Design the rotor that draws the air from under a wall-climbing toy car: about 1 l/s at 570 Pa and 34,000 rpm, turning anticlockwise seen from the motor above. All depths are below the motor's front face. The knurled shaft is 1.0 mm across, 1.06 over the knurl, and ends at 4.9. Fixed ribs reach down to 1.0. Under the rotor lies a fixed conical dish, from a depth of 8.9 at radius 8 up to 5.8 at radius 12.4, and air enters inside radius 8. The surrounding cup has an inside radius of 13.6. The motor's own sleeve bearings carry the rotor, so it must run true. The air passes the rotor first and then cools the motor, whose can runs at about 75 C; 200,000 are needed a year.

A radius of 12 mm gives a rim speed of 43 m/s. Density times its square is about 2,200 Pa, so 570 Pa asks for a quarter of that, within reach of nine vanes swept back 35 degrees. They hang below a disc and follow the dish with a gap of 0.5 mm, square to its slope. That makes them about 5.3 mm tall at the eye and 3.4 mm at the tip.

I mould it in nylon, fed on the axis through the hub's nose, so that it fills and shrinks evenly. The vanes pull straight out of the cavity. The disc is 0.7 mm thick at the rim and 1.8 mm at the hub, because the vanes' pull at speed tries to dish it toward the ribs, 0.5 mm away. The bore is 0.98 mm across and 3.4 mm deep. The shaft is pressed in until its tip meets the floor, which sets both running gaps without a gauge.

CAD program (FreeCAD, mm):

```python
"""Impeller. Z points up, toward the motor, whose front face lies at z = 15.3 (FAN_MOTOR_Z): a depth below it is 15.3 - z.
The inlet ring is the fixed dish under the vanes."""

import math
import FreeCAD as App
import Part
from FreeCAD import Vector

WALL = 1
NYLON_WALL = 0.7
DRAFT = 0.6  # degrees
LEAD = 0.3  # lead-in chamfers
THROAT_R = 8
THROAT_Z = 5
SHROUD_R = 13.6
RING_Z, RING_TOP, DISH_R, RING_R = THROAT_Z + WALL, 9.5, 12.4, SHROUD_R + NYLON_WALL  # dished inlet ring
IMPELLER_R, IMPELLER_TOP, VANES, VANE_EYE, VANE_SWEEP, FAN_GAP = 12, 13.8, 9, 5, 35, 0.5
DISC_ROOT = 1.8  # the impeller's disc thickens to this at the hub, so that the vanes' pull doesn't dish it at speed
FAN_SHAFT_D = 1
FAN_SHAFT_L = 4.9
HOLDER_Z = IMPELLER_TOP + FAN_GAP
FAN_MOTOR_Z = HOLDER_Z + 1
IMPELLER_BORE = IMPELLER_TOP - FAN_MOTOR_Z + FAN_SHAFT_L  # the shaft's tip stops on its floor, which sets both running gaps
SHAFT_PRESS = 0.02
Z_AXIS = Vector(0, 0, 1)


def lathe(outline):
    """A body turned about z from its half section: radius, z."""
    points = [Vector(r, 0, z) for r, z in outline]
    section = Part.Face(Part.makePolygon(points + points[:1]))
    return section.revolve(Vector(0, 0, 0), Z_AXIS, 360)


def dish(r):
    """Height of the inlet ring's upper face at the radius r."""
    return RING_Z + 0.4 + (RING_TOP - RING_Z - 0.4) * (r - THROAT_R) / (DISH_R - THROAT_R)


def polar(r, angle):
    return Vector(r * math.cos(math.radians(angle)), r * math.sin(math.radians(angle)), 0)


def slot(points, half, z):
    """Round-ended outline at the height z, half its width to each side of the clockwise arc through three points."""
    circle = Part.Circle(*points)
    centre = circle.Center + Vector(0, 0, z)
    start, mid, end = [(p - circle.Center) / circle.Radius for p in points]
    outer, inner = circle.Radius + half, circle.Radius - half
    start_cap = centre + start * circle.Radius + Z_AXIS.cross(start) * half
    end_cap = centre + end * circle.Radius + end.cross(Z_AXIS) * half
    return Part.Wire([
        Part.Arc(centre + start * outer, centre + mid * outer, centre + end * outer).toShape(),
        Part.Arc(centre + end * outer, end_cap, centre + end * inner).toShape(),
        Part.Arc(centre + end * inner, centre + mid * inner, centre + start * inner).toShape(),
        Part.Arc(centre + start * inner, start_cap, centre + start * outer).toShape(),
    ])


disc, tip, lift = IMPELLER_TOP - NYLON_WALL, IMPELLER_R - 0.65, 1.25 * FAN_GAP
floor, nose = IMPELLER_TOP - IMPELLER_BORE, dish(THROAT_R) + lift

camber = [polar(VANE_EYE, 0), polar((VANE_EYE + tip) / 2, -0.45 * VANE_SWEEP), polar(tip, -VANE_SWEEP)]
half = (NYLON_WALL + 0.1) / 2
taper = (disc - RING_Z) * math.tan(math.radians(DRAFT))
vane = Part.makeLoft([slot(camber, half, disc), slot(camber, half - taper, RING_Z)], True, True)
# The vanes follow the inlet ring
vane = vane.cut(lathe([(0, 0), (RING_R, 0), (RING_R, dish(RING_R) + lift), (THROAT_R, nose), (0, nose)]))
vanes = [vane.rotated(Vector(0, 0, 0), Z_AXIS, i * 360 / VANES) for i in range(VANES)]

bore = (FAN_SHAFT_D - SHAFT_PRESS) / 2
impeller = lathe([(bore, floor), (0, floor), (0, nose), (0.6, nose), (1.8, IMPELLER_TOP - DISC_ROOT), (IMPELLER_R, disc), (IMPELLER_R, IMPELLER_TOP),
                  (bore + LEAD, IMPELLER_TOP), (bore, IMPELLER_TOP - LEAD)])
impeller = impeller.fuse(vanes).removeSplitter()

result = impeller
Part.show(result)
```
